This is the lid of a round indoor robot's column: it holds the touch screen and is wiped daily and pushed with up to 60 N; 1,500 are needed a year. Take the centre of the head plate's top as datum, with the guest in front. The side covers end at 208 mm radius with 3 mm walls, on a line 9 mm up at the axis and rising 8.5 degrees to the back, which from 89 mm in front of the axis curves down to 45 mm below datum beside the door; M4 pillars end at 50 mm height (185 left, 12 forward) and at 80 mm (129 left, 139 back; 50 right, 174 back); on the right a door turns below, 189.5 mm in radius and 23 mm high, whose front stands out through the cap's front edge, so only a ledge of the rear cover can hold the cap there, 7 mm below datum and from 198.5 mm outward; it's 2 mm thick beside the axis and 2.6 mm thick 27 mm farther back. The display measures 184 × 122 × 11 mm, has its face centred 81 back and 91 up, and faces the guest at 11 degrees.

The cap needs a clean outside and many small holding features inside, so it's moulded in ABS with 3 mm walls, drawn upward.

Three bosses with M4 inserts stand on the pillars. On the door's side, four hooks with 1 mm tips reach under the ledge. The ledge slides into their notches as the rear cover closes, with 0.5 mm play above and below at the front hook and 0.2 mm at the rear one, where the ledge is thicker. The notches are the only undercut, and one slide forms them.

Six ribs with 1 mm tips reach 7 mm below the joint and centre the side covers, with 0.3 mm play. The front edge is cut back to 106 mm from the axis, so the door's rounded front can stand through it.

Thick roots would spoil the clean outside: with 0.6 degrees of draft, ribs with 1.3 mm tips and hooks with 1.5 mm tips would be 2.8 and 3.4 mm thick where they meet the 3 mm roof, and the roof would show sink marks there. So both have 1 mm tips and 0.25 degrees of draft, in polished slots. Over the hooks' 90 mm that adds 2 × 90 × tan 0.25° = 0.8 mm, which keeps all these roots within 1.8 mm, 60% of the wall. Round pins for the display would be 2.9 mm thick at the roof and mark it too, so tabs 1.6 mm thick and 6 mm wide take their place, 1.7 mm thick at the root. The bosses' walls are up to 2.4 mm thick there, so round the foot of each boss a groove 1 mm deep thins the roof to about 2 mm, and the boss's bore goes as deep.

The screen sits behind a 166 × 104 mm window with sloping edges, in a raised bezel of 210 × 156 mm blended into the top. Six tabs locate the display, and four small bosses take the screws of a strap behind it.

The model, in CadQuery:

```python
"""Top cap. The origin is on the floor under the column's axis, 865 mm below the datum; x points right, y back. Bearings count from the front toward the right."""

import math
import cadquery as cq

WALL = 3
SEAM = 0.6  # between two covers
FOOT_R, FOOT_Z = 238, 234  # lower edge of the shells
WAIST_R, WAIST_Z = 211, 560
NECK_R, NECK_Z = 208, 860
CROWN_R, CROWN_Z = 203, 990
SIDE_LINE = [(-262, 294), (-168, 432), (-142, 610), (-133, 886), (45, 958), (262, 977)]  # y, z: the scoop and the sloping top
SIDE_RADII = [300, 800, 45, 900]
SHOULDER = 8
BIB_R, SILL_Z = 200, 620
BROW_Y, EAR_X, EAR_Y, JAMB_Y = -106, 94, -88, -128  # the door opening from above
CAP_LINE = [(-131, 820), (-121, 855.5), (262, 913)]  # y, z: the cap's seam, which sweeps down into the seam beside the door
CAP_LINE_R = 50
LIDAR_SLOT_Z = 272
SCREEN_Y, SCREEN_Z, SCREEN_TILT = 80, 960, 11
BEZEL_W, BEZEL_L, BEZEL_BLEND = 210, 156, 12
WINDOW_W, WINDOW_L = 166, 104
CAP_RIBS = (-148, -110, -70, 70, 110, 148)  # bearings
HOOK_YS, HOOK_X, HOOK_Z, HOOK_T = (3, 11, 19, 27), 192.5, 850, 1  # the cap's hooks, on the side where the door leaves no room for a pillar
LEDGE_X, LEDGE_Z, LEDGE_T, LEDGE_PLAY = 198.5, 858, 2, 0.5  # the rear shell's ledge, which slides into them
RIB_T, RIB_DEPTH, RIB_PLAY = 1, 10, 0.3  # of the ribs
SLOT_DRAFT = 0.25  # degrees, of ribs and hooks: their slots are polished, and their roots stay within 60% of the wall
RING_Z1 = 231
BOSS_D, INSERT_D, INSERT_L = 9, 5, 8  # M4 heat-set inserts
GROOVE, GROOVE_W = 1, 2  # round the foot of each boss: depth into the roof, and reach beyond the boss's tip
DECK_TOP = RING_Z1
UPRIGHT_L = 314
TRAY_T = 3
SHELF_Z = DECK_TOP + UPRIGHT_L
SHELF_TOP = SHELF_Z + TRAY_T
HEAD_Z = SHELF_TOP + UPRIGHT_L
HEAD_TOP = HEAD_Z + TRAY_T
PILLARS = [(-185, -12, 50), (-129, 139, 80), (50, 174, 80)]  # x, y, length
FAR = 300  # beyond the skin
SCREEN_PLANE = cq.Plane(cq.Location((0, SCREEN_Y, SCREEN_Z), (SCREEN_TILT, 0, 0)))


def polar(r, bearing):
    return r * math.sin(math.radians(bearing)), -r * math.cos(math.radians(bearing))


def round_corner(outline, point, radius):
    corner = min(outline.Vertices(), key=lambda v: (v.Center() - cq.Vector(*point)).Length)
    return outline.fillet2D(radius, [corner])


def side_prism(points, corners, inset=0):
    """An outline in y and z with rounded corners, extruded across the whole width."""
    outline = cq.Wire.makePolygon([cq.Vector(-FAR, y, z) for y, z in points], close=True)
    for point, radius in corners:
        outline = round_corner(outline, (-FAR, *point), radius)
    if inset:
        outline = outline.offset2D(-inset)[0]
    return cq.Workplane("YZ", origin=(-FAR, 0, 0)).add(outline).toPending().extrude(2 * FAR)


def rounded_rectangle(width, length, radius):
    return cq.Sketch().rect(width, length).vertices().fillet(radius)


def drafted(workplane, width, length, height, draft):
    """A rectangular bar that widens from the workplane on."""
    gain = 2 * height * math.tan(math.radians(draft))
    return workplane.rect(width, length).workplane(offset=height).rect(width + gain, length + gain).loft()


def cones(points, r1, r2, height):
    """Upright cones that stand on the points."""
    solids = [cq.Solid.makeCone(r1, r2, height, cq.Vector(*point)) for point in points]
    return cq.Workplane(obj=cq.Compound.makeCompound(solids))


def column(inset):
    """The body as turned about its axis, inset from the outside."""
    foot = cq.Vector(0, FOOT_R - inset, FOOT_Z)
    waist = cq.Vector(0, WAIST_R - inset, WAIST_Z)
    neck = cq.Vector(0, NECK_R - inset, NECK_Z)
    top = cq.Vector(0, CROWN_R - inset, CROWN_Z)
    flank = cq.Edge.makeLine(waist, neck)
    flare = cq.Edge.makeTangentArc(waist, waist - neck, foot)
    crown = cq.Edge.makeTangentArc(neck, neck - waist, top)
    inner = cq.Wire.makePolygon([top, cq.Vector(0, 0, CROWN_Z), cq.Vector(0, 0, FOOT_Z), foot])
    profile = cq.Wire.assembleEdges([flank, crown, *inner.Edges(), flare])
    return cq.Workplane("YZ").add(profile).toPending().revolve(360, (0, 0, 0), (0, 1, 0))


def skin(inset):
    """The column with its scoop, sloping top and rounded shoulder, and the bib that stands in the scoop."""
    points = [*SIDE_LINE[::-1], (SIDE_LINE[0][0], 0), (SIDE_LINE[-1][0], 0)]
    bib = cq.Workplane("XY", origin=(0, 0, LIDAR_SLOT_Z)).circle(BIB_R - inset).extrude(SILL_Z - LIDAR_SLOT_Z)
    return (
        side_prism(points, zip(SIDE_LINE[1:], SIDE_RADII), inset)
        .intersect(column(inset))
        .faces()
        .filter(lambda f: f.geomType() in ("PLANE", "CYLINDER") and f.Center().z > FOOT_Z + 1)
        .edges()
        .filter(lambda e: e.geomType() != "LINE")
        .fillet(SHOULDER - inset)
        .union(bib)
    )


def under_seam(lift):
    """All that lies below the cap's seam."""
    line = [(y - lift / 2, z + lift) for y, z in CAP_LINE]
    points = [*line[::-1], (-FAR, line[0][1]), (-FAR, 0), (line[-1][0], 0)]
    return side_prism(points, [(line[1], CAP_LINE_R)])


def doorway():
    """The opening for the door, from the sill up through the cap's brow."""
    jamb_x = math.sqrt(BIB_R ** 2 - JAMB_Y ** 2)
    plan = (
        cq.Workplane("XY", origin=(0, 0, SILL_Z))
        .moveTo(-jamb_x, JAMB_Y)
        .threePointArc((0, -BIB_R), (jamb_x, JAMB_Y))
        .sagittaArc((EAR_X, EAR_Y), -9)
        .threePointArc((0, BROW_Y), (-EAR_X, EAR_Y))
        .sagittaArc((-jamb_x, JAMB_Y), -9)
        .wire()
        .val()
    )
    for s in (-1, 1):
        plan = round_corner(plan, (s * EAR_X, EAR_Y, SILL_Z), 20)
    return cq.Workplane("XY", origin=(0, 0, SILL_Z)).add(plan).toPending().extrude(CROWN_Z - SILL_Z)


def cap_body(inset):
    """The skin with the screen's raised bezel, which is blended into it."""
    bezel = (
        cq.Workplane(SCREEN_PLANE)
        .workplane(offset=-inset - 14)
        .placeSketch(
            rounded_rectangle(BEZEL_W + 20 - inset, BEZEL_L + 20 - inset, 24 - inset / 2),
            rounded_rectangle(BEZEL_W - inset, BEZEL_L - inset, 14 - inset / 2).moved(cq.Location((0, 0, 14))),
        )
        .loft()
        .faces(cq.selectors.DirectionMinMaxSelector(SCREEN_PLANE.zDir))
        .edges()
        .fillet(5 - inset)
    )
    body = bezel.union(skin(inset))
    roof = body.faces().filter(lambda f: f.Center().z > NECK_Z and len(f.innerWires()) > 0).val()
    return body.newObject(roof.innerWires()[0].Edges()).fillet(BEZEL_BLEND + inset)


DISPLAY = (184, 122, 11)
DISPLAY_PAD_T = 5
DISPLAY_SQUEEZE = 1.6
STRAP_T = 1.5
GASKET_T, GASKET_SQUEEZE = 1.5, 0.5  # closed-cell foam seals the screen to the cap
DISPLAY_DEPTH = WALL + GASKET_T - GASKET_SQUEEZE
WINDOW_THROAT = (WINDOW_W - 2, WINDOW_L - 2, 2)
STRAP_LINE = [SCREEN_PLANE.toWorldCoords((0, s * 62, -(DISPLAY_DEPTH + DISPLAY[2] + DISPLAY_PAD_T - DISPLAY_SQUEEZE + STRAP_T / 2))).toTuple()[1:] for s in (-1, 1)]
STRAP_SCREWS = [(x, y + s * 11, z + STRAP_T / 2) for x in (-45, 45) for s, (y, z) in zip((-1, 1), STRAP_LINE)]
TAB_T, TAB_W, TAB_L = 1.6, 6, 5  # six tabs locate the display
DISPLAY_TABS = [(SCREEN_PLANE.toWorldCoords((s * x, y, -WALL - TAB_L)).toTuple(), size)  # tip, size in x and y
                for s in (-1, 1) for x, y, size in ((DISPLAY[0] / 2 + 1.2, 0, (TAB_T, TAB_W)), (80, DISPLAY[1] / 2 + 1.1, (TAB_W, TAB_T)),
                                                    (80, -DISPLAY[1] / 2 - 2.2, (TAB_W, TAB_T)))]


def hook_notch():
    """The way of the rear shell's ledge through the cap's hooks."""
    start = cq.Workplane("YZ", origin=(LEDGE_X - LEDGE_PLAY, sum(HOOK_YS) / len(HOOK_YS), LEDGE_Z))
    return drafted(start, HOOK_YS[-1] + RIB_DEPTH, LEDGE_T + 2 * LEDGE_PLAY, 60, 1)


outside, room, clip = cap_body(0), cap_body(WALL), cap_body(WALL / 2)
lifted = room.translate((0, 0, GROOVE))  # its top is the grooves' floor
below, opening, shell_room, notch = under_seam(SEAM), doorway(), column(WALL + RIB_PLAY), hook_notch()
(y0, z0), (y1, z1) = CAP_LINE[1:]
seats = [(x, y, HEAD_TOP + length) for x, y, length in PILLARS]

throat_w, throat_l, throat_r = WINDOW_THROAT
flare = 2 * WALL * math.tan(math.radians(15))
window = (
    cq.Workplane(SCREEN_PLANE)
    .workplane(offset=-WALL - 0.5)
    .placeSketch(
        rounded_rectangle(throat_w, throat_l, throat_r),
        rounded_rectangle(throat_w + 2 * flare, throat_l + 2 * flare, throat_r + flare).moved(cq.Location((0, 0, 2 * WALL))),
    )
    .loft()
)

# thins the roof where the bosses will stand, which leaves a groove round each
grooves = (
    cones(seats, BOSS_D / 2 + GROOVE_W, BOSS_D / 2 + GROOVE_W - 0.3, 30)
    .union(cones(STRAP_SCREWS, 3.2 + GROOVE_W, 2.9 + GROOVE_W, 25))
    .intersect(lifted)
)

cap = outside.cut(room).cut(below).cut(opening).cut(window).cut(grooves)

# ribs that centre the shells, hooks and bosses
fittings = cones(seats, BOSS_D / 2, BOSS_D / 2 + 30 * math.tan(math.radians(0.6)), 30)
fittings = fittings.union(cones(STRAP_SCREWS, 3.2, 3.5, 25))  # for 2.9 tapping screws
for bearing in CAP_RIBS:
    x, y = polar(NECK_R - WALL, bearing)
    start = cq.Workplane("XY", origin=(x, y, z0 + (y - y0) * (z1 - z0) / (y1 - y0) - 7))
    rib = drafted(start, RIB_T, 2 * RIB_DEPTH, 85, SLOT_DRAFT)
    fittings = fittings.union(rib.rotate((x, y, 0), (x, y, 1), bearing))
for y in HOOK_YS:
    start = cq.Workplane("XY", origin=(HOOK_X + RIB_DEPTH, y, HOOK_Z))
    fittings = fittings.union(drafted(start, 2 * RIB_DEPTH, HOOK_T, 100, SLOT_DRAFT))
for tip, size in DISPLAY_TABS:
    fittings = fittings.union(drafted(cq.Workplane("XY", origin=tip), *size, 15, 0.6))
fittings = fittings.cut(notch)
for x, y, z in seats:
    fittings = fittings.cut(cq.Workplane("XY", origin=(x, y, z)).circle(INSERT_D / 2).extrude(INSERT_L))
fittings = (
    fittings
    .cut(cones([(x, y, z + INSERT_L) for x, y, z in seats], INSERT_D / 2, INSERT_D / 2 - 0.3, 25))
    .cut(cones(STRAP_SCREWS, 1.15, 0.9, 25))
    .intersect(clip)
    .cut(below.cut(shell_room))
)

result = cap.union(fittings)
```
